Light from a xenon flash has to be gathered by a lens before it enters the optics of our plankton camera. This part holds the lens between the two and keeps the light in.

Datum: the top face of the optics' mounting plate, on the beam's axis, z up. The plate is 4 mm thick with an M24 × 0.75 thread right through it. It lies on a block whose bore for the beam is 22 mm wide. Screw heads on the plate leave a free circle of 36 mm. The lens is 22 mm in diameter and 7 mm high, with its flat face downward at z = 22. The flash's underside is at z = 44, and its 22 mm window reaches 4 mm lower. The beam needs 18 mm clear below the lens.

The flash weighs 0.29 kg and has its own bracket. Stray light spoils pictures.

Everything here is round and on one axis, so it is turned from bar: the lens's seat first, then the threaded stub from the other end.

The stub is M24 × 0.75 and 3.5 mm long, 0.5 mm less than the plate's thickness. A relief at its root lets the shoulder sit flat, which sets the height. The stub's end is 23 mm across and faces the block round its 22 mm bore. At the plate's full 4 mm it would meet the block with no gap, and a stub 0.1 mm too long would hold the shoulder off the plate. The shorter stub still has 1.8 mm of full thread, or over two turns, between relief and chamfer. An 18 mm bore passes the beam. At z = 22 it opens to 22.1 mm, and that step carries the lens, which is bonded in. The same bore runs on to the top and takes the flash's window with 0.05 mm all round, so no light leaks at the joint.

The body is 32 mm across and 44 mm high. It clears the screw heads by 2 mm and leaves a wall of nearly 5 mm, more than the flash's weight needs. A shallow groove runs round it at z = 28.

6061-T6 is light and takes black anodising, which cuts reflections inside the tube.

The model, in FreeCAD:

```python
"""Condenser tube."""

import FreeCAD as App
import Part
from FreeCAD import Vector

EDGE = 0.5
TUBE_PLATE_T = 4
STUB_L = TUBE_PLATE_T - 0.5  # ends clear of the block under the plate, so that the shoulder seats
LENS_THREAD = (24, 0.75)
CONDENSER_D, CONDENSER_H, CONDENSER_SEAM, LENS_D, LENS_Z, LENS_BORE = 32, 44, 28, 22, 22, 18


def turned(*profile):
    """Revolves a profile of (diameter, z) about the z axis."""
    points = [Vector(d / 2, 0, z) for d, z in profile]
    face = Part.Face(Part.makePolygon(points + points[:1]))
    return face.revolve(Vector(0, 0, 0), Vector(0, 0, 1), 360)


def lens_stub(thread, z, way):
    """The profile of a short thread with its relief, from the shoulder at z out to its end."""
    d, length, relief = thread[0], STUB_L, 1.2
    return [(d - 1.2, z), (d - 1.2, z + way * relief), (d, z + way * relief), (d, z + way * (length - EDGE)), (d - 2 * EDGE, z + way * length)]


tube = turned((LENS_BORE, -STUB_L), *reversed(lens_stub(LENS_THREAD, 0, -1)), (CONDENSER_D - 2, 0), (CONDENSER_D, 1), (CONDENSER_D, CONDENSER_SEAM - 1), (CONDENSER_D - 2, CONDENSER_SEAM - 1),
              (CONDENSER_D - 2, CONDENSER_SEAM + 1), (CONDENSER_D, CONDENSER_SEAM + 1), (CONDENSER_D, CONDENSER_H), (LENS_D + 1.1, CONDENSER_H), (LENS_D + 0.1, CONDENSER_H - EDGE),
              (LENS_D + 0.1, LENS_Z), (LENS_BORE, LENS_Z))

result = tube
Part.show(result)
```
